When a robot's sprung wheel arm drops too far, a polyurethane buffer under the arm must catch it. This part holds that buffer. Use y from the robot's middle, z from the floor and x aft of the wheel's axle.

- It joins a steel chassis tube whose upright side face is at y 130, z 123 to 153.
- The arm fills y 141 to 166. Its underside is at z 75, and it turns about a line at x 272, z 75.
- Buffer: 20 mm across, 10 mm high, M6 stud 10 mm long, centred at x 148, y 153.5. It should touch after 2° and stop the arm near 3°.
- Load on the buffer: up to 1.5 kN downward.
- Nothing may hang below z 45 or come inside y 126.
- Two per robot, 300 a year.

The buffer sits outboard of the tube and well below it, so the simplest path is an angle: down the tube's side, then out under the arm. It is S235, laser-cut and folded once, and welded to the tube over 24 mm of height.

The upright leg fills y 130 to 135, which leaves 6 mm to the arm. The arm first meets the buffer's far edge, 134 mm from the pivot, so the brief's 2° of free drop takes a gap of 134 x tan 2° = 4.7 mm. That puts the buffer's face at z 70.3 and the seat's top at z 60.3. A seat at a round z 59 would leave 6 mm, and the buffer would touch at 2.6°, 0.6° late.

Thickness follows from bending in the upright leg. The load stands 21 mm off its middle: 1,500 x 21 / (50 x 5² / 6) = 151 MPa, plus 6 MPa of pull, against 235 MPa yield. So it is 5 mm thick and 50 mm wide. The stud screws into an M6 thread in the seat, with no nut below.

The model, in build123d:

```python
"""Drop hanger. Welded to a beam's side, it reaches under the arm with the lower buffer.

y is measured from the robot's middle and z from the floor, but x from the buffer's middle, 148 aft of the axle.
"""

from build123d import *

UP = (0, 0, 1)
BEAM_Y = 110
BEAM_W = 40
ARM_Y = 141
ARM_T = 25
ARM_MID, ARM_OUT = ARM_Y + ARM_T / 2, ARM_Y + ARM_T
DROP_W = 50
DROP_T = 5
DROP_ZS = (60.3, 147)  # the seat's top, so that the buffer touches after 2 degrees of drop, and the leg's top


def outline(points, radii=0):
    """A polygon with rounded corners: one radius for all, or one for each."""
    radii = radii if isinstance(radii, (list, tuple)) else [radii] * len(points)
    with BuildSketch() as shape:
        Polygon(*points, align=None)
        for point, radius in zip(points, radii):
            if radius:
                fillet(shape.vertices().sort_by_distance((*point, 0))[0], radius)
    face = shape.face()
    return face if face.normal_at().Z > 0 else -face


def folded(points, thickness, radius):
    """The section of a sheet whose middle runs through points, bent to an inside radius."""
    points = [Vector(p) for p in points]
    ways = [(b - a).normalized() for a, b in zip(points, points[1:])]
    left, right = [], []
    for point, a, b in zip(points, [ways[0], *ways], [*ways, ways[-1]]):
        shift = Vector(-a.Y - b.Y, a.X + b.X) * (thickness / 2 / (1 + a.dot(b)))
        turn = a.cross(b).Z
        radii = (0, 0) if abs(turn) < 1e-6 else (radius, radius + thickness) if turn > 0 else (radius + thickness, radius)
        left.append((point + shift, radii[0]))
        right.append((point - shift, radii[1]))
    corners = right + left[::-1]
    return outline([(p.X, p.Y) for p, _ in corners], [r for _, r in corners])


def channel(points, thickness, radius, start, end):
    """A bent sheet from its middle line in y and z, from one x to another."""
    with BuildPart() as sheet:
        with BuildSketch(Plane.YZ.offset(start)):
            add(folded(points, thickness, radius))
        extrude(amount=end - start)
    return sheet.part


def bores(holes):
    """What holes take away; each is (mouth, way, diameter, depth)."""
    return [Solid.make_cylinder(d / 2, depth, Plane(at, z_dir=way)) for at, way, d, depth in holes]


DROP_THREAD = ((0, ARM_MID, DROP_ZS[0] - DROP_T), UP, 6, DROP_T)

y, z = BEAM_Y + (BEAM_W + DROP_T) / 2, DROP_ZS[0] - DROP_T / 2
with BuildPart() as angle:
    add(channel([(y, DROP_ZS[1]), (y, z), (ARM_OUT, z)], DROP_T, DROP_T, -DROP_W / 2, DROP_W / 2))
    add(bores([DROP_THREAD]), mode=Mode.SUBTRACT)

result = angle.part
```
